Under the metal seat pan of an electric aircraft lie bare copper bars at 88.8 V that carry up to 1020 A. If the pan sagged or a screw came loose, metal could touch them. Design the barrier.

- The underside of the pan is flat; take it as z 0.
- Rails at both sides: inner faces 250 mm apart.
- Rubber seals at front and rear: 348 mm between their facing sides. They press on the pan and must not be lifted off it.
- Highest bare live part: 17 mm below the pan. Insulated cables pass through the rear seal, their tops 10 mm below the pan.
- The pan may sag by 3 mm at 2 g with the pilot in it.
- The barrier comes away with the pan for service, and must not feed a fire.
- 20 a year.

It has to insulate, resist flame and take a knock from a loose screw, so I use flame-retardant polycarbonate. A flat 3 mm sheet is enough, because the pan backs it over its whole area. On 1 mm foam tape it leaves 13 mm above the highest lug, and 10 mm when the pan sags fully. Above the cables at the rear seal it leaves 6 mm, and 3 mm at full sag.

The outline is 242 × 344 mm. That covers both bars and still leaves 4 mm to each rail and 2 mm to each seal, so the seals press on the pan itself and the sheet can't catch as the pan is lowered. Corners are rounded to 3 mm. There are no holes: a screw through it would bring metal back over the bars. The plain face is stuck to the pan and lifts out with it. It is cut on a router, which needs no special tool for twenty a year; a laser would char polycarbonate and raise harmful fumes.

The part in FreeCAD (millimetres):

```python
"""Bus guard. z = 0 is its underside, 4 mm below the pan; the face at z = 3 is taped to the pan. y points aft."""

import FreeCAD as App
import Part
from FreeCAD import Vector

SHEET = 2
GUARD_THICK = 3
GUARD_HALF = 121
COMB_THICK = 6
TRAY_Y = (-34, 330)

COMB_Y = (TRAY_Y[0] + SHEET + COMB_THICK, TRAY_Y[1] - SHEET)  # the rear faces of the front and rear rubber seals


def bus_guard_flat():
    """Under the seat pan, between the rubber seals, 2 mm clear of each"""
    length = COMB_Y[1] - COMB_Y[0] - COMB_THICK - 4
    return Part.makePlane(2 * GUARD_HALF, length, Vector(-GUARD_HALF, (sum(TRAY_Y) - length) / 2, 0))


flat = bus_guard_flat()
part = flat.extrude(Vector(0, 0, GUARD_THICK))
corners = [e for e in part.Edges if e.BoundBox.ZLength > GUARD_THICK / 2]

result = part.makeFillet(3, corners)
Part.show(result)
```
